- Keeps an encoder's housing from turning while the housing, on its own bearings, follows a motor shaft that runs out by up to 0.022 mm at 4000 rpm.
- It must give sideways and along the axis, with a side force under 2 N.
- Datum: shaft axis and the face of the motor's two screw pads.
- Pads: M2.5 threads at (0, ±18.3).
- Encoder housing: M2 threads in two lugs 14 mm from the axis, at -30° and 150°.
- The encoder must be turned about 4° each way on the pads to trim its timing.
- A 12 mm hub turns through the middle.
- Everything lies inside a 43 mm bore.
- Dry, up to 100 °C; 12,000 a year.

Stiff in rotation but soft in every other way means long thin arms pulled along their length. I stamp them from 0.3 mm hard 301 strip and electropolish it, since a burr would start a fatigue crack.

A floating middle links two crossed pairs of arms, each 0.8 mm wide. One pair runs along y to the encoder's lugs and gives in x; the other runs along x to the pads and gives in y. The shorter pair, 9.5 mm long, has a stiffness of at most 2 × 12EI/L³ = 68 N/mm, so 0.022 mm costs 1.5 N at most. The bending stress is 3 × 190,000 × 0.8 × 0.022/9.5² = 111 MPa, low for hard 301.

Slots of 5.2 x 2.8 mm on the pads let an M2.5 screw move 1.35 mm each way, or 4.2°. The 14 mm bore clears the hub by 1 mm. Slits are 1.2 mm wide with 0.5 mm radii at the arms' roots.

The part in OpenSCAD (millimetres):

```openscad
// Spring plate.

$fn = 192;

CLEAR_2 = 2.2;  // clearance hole
ANCHOR_R = 18.3;
ANCHORS = [[0, ANCHOR_R], [0, -ANCHOR_R]];
SPRING_T = 0.3;
SPRING_BORE = 14;
SPRING_EAR_R = 20.8;
SPRING_EAR_W = 9;
// two crossed pairs of flexure arms, stiff along their length only; the slits end this far past the axis
ARM_W = 0.8;
ARM_SLIT = 1.2;
ARM_ROOT = 8.5;
// 25 and 60 N/mm across the axis, so 1.3 N at the hub's 0.022 runout; 280 N m/rad against turning
SPRING_EYE_D = 5.4;
SPRING_FOOT_FROM = 15;
SPRING_TAB_W = 3.5;
SPRING_SLOT = [5.2, 2.8];  // turns the encoder 4 degrees each way, to trim the commutation
LUG_R = 14;
LUG_ANGLE = -30;
eps = 0.01;

function polar(radius, angle) = [radius * cos(angle), radius * sin(angle)];

LUGS = [for (a = [0, 180]) polar(LUG_R, LUG_ANGLE + a)];

function unit(v) = v / norm(v);

// Points of a right-angled corner p, rounded between the edges along u and v.
function rounded(p, u, v, radius) =
    radius == 0 ? [p] :
    let (steps = $fn / 4)
    [for (i = [0 : steps])
        let (t = 90 * i / steps)
        p + radius * (u * (1 - sin(t)) + v * (1 - cos(t)))];

// A closed outline through corners [x, y, radius]; radius 0 leaves a corner sharp.
module outline(corners) {
    n = len(corners);
    xy = [for (c = corners) [c[0], c[1]]];
    polygon([for (i = [0 : n - 1])
        each rounded(xy[i],
                     unit(xy[(i + n - 1) % n] - xy[i]),
                     unit(xy[(i + 1) % n] - xy[i]),
                     corners[i][2])]);
}

// The eye around a lug, its neck filleted into the arm that leaves along +y.
module eye(r) {
    side = ARM_W / 2 + r;
    rise = sqrt(pow(SPRING_EYE_D / 2 + r, 2) - pow(side, 2));
    circle(d = SPRING_EYE_D);
    difference() {
        polygon([[0, 0], [side, rise], [-side, rise]]);
        for (x = [-side, side])
            translate([x, rise]) circle(r);
    }
}

// A floating middle with two corners. From each, one arm runs along y to a lug of the housing and one along x to an anchor on the bracket:
// the first pair gives along x, the second along y, both along the axis, and together they hold the housing against turning.
module spring_plate_outline() {
    arm_at = LUGS[0][0];
    lug_y = LUGS[0][1];
    inner = arm_at - ARM_W / 2;
    outer = arm_at + ARM_W / 2;
    ear = SPRING_EAR_W / 2;
    middle = inner - ARM_SLIT;
    tab = SPRING_TAB_W - ear;
    r = 0.5;
    lug_arm = [
        [middle, -middle, middle - r],
        [middle, ARM_ROOT, r],
        [inner, ARM_ROOT, r],
        [inner, lug_y, 0],
        [outer, lug_y, 0],
        [outer, outer, 2.5]
    ];
    foot = [
        [tab, outer, 1],
        [tab, SPRING_FOOT_FROM, 1],
        [ear, SPRING_FOOT_FROM, 1.5],
        [ear, SPRING_EAR_R, 3],
        [-ear, SPRING_EAR_R, 3],
        [-ear, inner, 1]
    ];
    half = concat(lug_arm, foot, [[ARM_ROOT, inner, r], [ARM_ROOT, middle, r]]);

    outline(concat(half, [for (c = half) [-c[0], -c[1], c[2]]]));
    for (a = [0, 180])
        rotate(a) translate(LUGS[0]) eye(r);
}

module slot(size) {
    hull()
        for (side = [-1, 1])
            translate([side * (size[0] - size[1]) / 2, 0]) circle(d = size[1]);
}

difference() {
    linear_extrude(SPRING_T) spring_plate_outline();
    translate([0, 0, -eps])
        linear_extrude(SPRING_T + 2 * eps) {
            circle(d = SPRING_BORE);
            for (p = LUGS)
                translate(p) circle(d = CLEAR_2);
            for (p = ANCHORS)
                translate(p) slot(SPRING_SLOT);
        }
}
```
